A freestanding toilet paper stand needs a base, 500 a year, that carries a 3.3 kg steel and iron frame in a damp bathroom and keeps it from tipping. From the stand's centre (x right, y back), the frame's three round flanges, 77 mm across and 5 mm thick, sit at (-73, -45), (73, -45) and (0, 66) mm, each within a few millimetres, with four countersunk 7 mm holes on a 54 mm circle at 45 degrees to the axes; the frame's centre of mass is at (10, 9). Spare rolls stand on the flanges and must be 40 mm or more above the floor, the base rests on four 3 mm high pads, 20 mm across, within a space 270 mm deep, and the stand must withstand a level 4 N pull 785 mm up in any direction and 20 N pressed down at (187, 66); its style is reclaimed industrial.

The base has to be heavy against tipping, thick to lift the rolls, and easy to drill wherever the flanges land. An oak plank does all three: 300 × 225 × 46 mm weighs about 2.1 kg and, with pads and flanges, lifts the rolls to 54 mm.

With pads 15 mm in from the edges, the backward tipping line is 97.5 mm from the centre. Frame and plank resist with 32 × 0.088 + 21 × 0.095 = 4.8 N m, against 4 × 0.785 = 3.1 N m. The 20 N load acts 52 mm outside the right-hand pads: 1.0 against 6.8 N m.

The plank is sawn, routed, stained and sealed on all faces. Its twelve 3.5 mm pilots, for 5 mm wood screws, are drilled last, through the frame's own flanges. They are 30 mm deep and leave 16 mm of wood below.

The grain runs along the length. The 15 × 14 mm front groove and the 25 mm wide notch give the reclaimed look.

The part in OpenSCAD (millimetres):

```openscad
// Base. The plank; its grain runs along x.

$fn = 96;

ENGAGE = 11;  // how far a pipe screws into its fitting: the hand-tight length of a 1/2 NPT thread and a turn and a half with the wrench
NIPPLE = 38;
LINK = 76;
TO_FACE = 28.4;
BOLT_CIRCLE = 54;
HOLES = 4;
HOLE_ANGLE = 45;
BASE_L = 300;
BASE_W = 225;
BASE_T = 46;
BASE_CORNER_R = 3;
BASE_EDGE_R = 2;
GROOVE_W = 15;
GROOVE_Z = 18;
GROOVE_DEPTH = 14;
NOTCH_W = 25;
NOTCH_DEPTH = 22;
PILOT_D = 3.5;
PILOT_DEPTH = 30;
FRONT_Y = -45;
SEAT = TO_FACE - ENGAGE;  // from a fitting's centre to the end of its pipe

function span(length) = length + 2 * SEAT;

REAR_Y = FRONT_Y + span(LINK);
FEET = [[-span(NIPPLE), FRONT_Y], [span(NIPPLE), FRONT_Y], [0, REAR_Y]];
EDGE_STEPS = 12;  // facets across a rounded edge
EPS = 0.01;

function arc(centre, r, from, to) =
    let (n = ceil(abs(to - from) * $fn / 360))
    [for (i = [0 : n])
        let (a = from + (to - from) * i / n)
        centre + r * [cos(a), sin(a)]];

// The plank's outline with its notch, counterclockwise, drawn in by inset
function outline(inset) =
    let (
        r = BASE_CORNER_R - inset,
        x = BASE_L / 2 - BASE_CORNER_R,
        y = BASE_W / 2 - BASE_CORNER_R,
        mouth_y = NOTCH_W / 2 + BASE_CORNER_R,
        notch_x = BASE_L / 2 - NOTCH_DEPTH + NOTCH_W / 2
    )
    concat(
        arc([-x, -y], r, 180, 270),
        arc([x, -y], r, 270, 360),
        arc([x, -mouth_y], r, 0, 90),
        arc([notch_x, 0], NOTCH_W / 2 + inset, 270, 90),
        arc([x, mouth_y], r, 270, 360),
        arc([x, y], r, 0, 90),
        arc([-x, y], r, 90, 180)
    );

// The notched plank, rounded along its top and bottom edges
module plank() {
    // [inset, z] from the bottom face to the top face
    levels = concat(
        [for (i = [0 : EDGE_STEPS])
            let (a = 90 * i / EDGE_STEPS)
            [BASE_EDGE_R * (1 - sin(a)), BASE_EDGE_R * (1 - cos(a))]],
        [for (i = [0 : EDGE_STEPS])
            let (a = 90 - 90 * i / EDGE_STEPS)
            [BASE_EDGE_R * (1 - sin(a)), BASE_T - BASE_EDGE_R * (1 - cos(a))]]
    );
    n = len(outline(0));
    top = (len(levels) - 1) * n;

    polyhedron(
        points = [for (level = levels) for (p = outline(level[0])) [p[0], p[1], level[1]]],
        faces = concat(
            [[for (i = [0 : n - 1]) i]],
            [for (k = [0 : len(levels) - 2]) for (i = [0 : n - 1])
                [k * n + i, (k + 1) * n + i, (k + 1) * n + (i + 1) % n]],
            [for (k = [0 : len(levels) - 2]) for (i = [0 : n - 1])
                [k * n + i, (k + 1) * n + (i + 1) % n, k * n + (i + 1) % n]],
            [[for (i = [n - 1 : -1 : 0]) top + i]]
        ),
        convexity = 4
    );
}

module groove() {
    translate([-BASE_L / 2 - EPS, -BASE_W / 2 - GROOVE_DEPTH, GROOVE_Z])
        cube([BASE_L + 2 * EPS, 2 * GROOVE_DEPTH, GROOVE_W]);
}

module screws() {
    for (foot = FEET, i = [0 : HOLES - 1])
        translate([foot[0], foot[1], BASE_T - PILOT_DEPTH])
            rotate(HOLE_ANGLE + i * 360 / HOLES)
                translate([BOLT_CIRCLE / 2, 0, 0])
                    cylinder(d = PILOT_D, h = PILOT_DEPTH + EPS);
}

module base() {
    difference() {
        plank();
        groove();
        screws();
    }
}

base();
```
